A flameproof transformer's voltage taps are reached through a hatch in its roof, and this part is the seat for the hatch lid. It stands on the upper edge of a square neck, 250 mm outside and 230 mm inside; the lid is 340 mm square and 15 mm thick, with twelve M12 bolts at 100 mm pitch round a 300 mm square, and the case of a limit switch under it rises 16 mm above the neck's edge and reaches 103 mm from the hatch's centre. The joint has to be at least 25 mm long with a gap of at most 0.5 mm at 10 bar, and keep out dust and splashed water; 200 a year.

The seat has to fit a flame path, a seal and a row of threads between the opening and the lid's edge. It is a 340 mm square of 30 mm S355 plate, cut out, welded to the neck and stress relieved; the top face is milled down to a thickness of 24 mm, and the groove cut, after that.

- **Opening:** 210 mm square, which clears the switch by 2 mm. Cut flush with the neck at 230 mm, it would push the groove out to 148 mm from the centre, into the bolt holes.
- **Joint face:** 26 mm of flame path, then a groove 7 wide and 4 deep for a rubber cord.
- **Threads:** the M12 holes lie outside the neck, so they can be tapped right through without opening a way into the shell.
- **Thickness:** a bolt has about 22 mm of thread in the 24 mm plate. The pressure reaches the groove's outer edge, 276 mm across, so each sees 276² mm² x 1 MPa / 12 = 6.3 kN.

The model, in build123d:

```python
"""Hatch flange."""

from build123d import *

FLAME_PATH = 26
GROOVE_W = 7
GROOVE_DEPTH = 4
HATCH_W = 340
HATCH_T = 24
NECK_T = 10
HATCH_BOLTS, HATCH_PITCH = 4, 100
HATCH_OPENING = 210
UP = (Align.CENTER, Align.CENTER, Align.MIN)


def row(count, pitch):
    return [(k - (count - 1) / 2) * pitch for k in range(count)]


def border(columns, rows, pitch):
    us, vs = row(columns, pitch), row(rows, pitch)
    return [(u, v) for u in us for v in vs if u in (us[0], us[-1]) or v in (vs[0], vs[-1])]


HATCH_HOLES = border(HATCH_BOLTS, HATCH_BOLTS, HATCH_PITCH)


def drill(plane, spots, d, depth=None):
    """Holes in the piece being built, through or to a depth under the plane."""
    with Locations(*[plane.location * Pos(u, v) for u, v in spots]):
        if depth:
            Cylinder(d / 2, depth, align=(Align.CENTER, Align.CENTER, Align.MAX), mode=Mode.SUBTRACT)
        else:
            Hole(d / 2)


def cord_groove(opening):
    """The plan of the groove that runs round an opening, beyond the flame path."""
    return Face(opening.wire().offset_2d(FLAME_PATH + GROOVE_W), [opening.wire().offset_2d(FLAME_PATH)])


def hatch_opening():
    with BuildSketch() as opening:
        RectangleRounded(HATCH_OPENING, HATCH_OPENING, NECK_T)
    return opening.sketch


with BuildPart() as part:
    Box(HATCH_W, HATCH_W, HATCH_T, align=UP)
    extrude(hatch_opening(), HATCH_T, mode=Mode.SUBTRACT)
    extrude(Pos(0, 0, HATCH_T) * cord_groove(hatch_opening()), GROOVE_DEPTH, dir=(0, 0, -1), mode=Mode.SUBTRACT)
    drill(Plane.XY, HATCH_HOLES, 12)

result = part.part
```
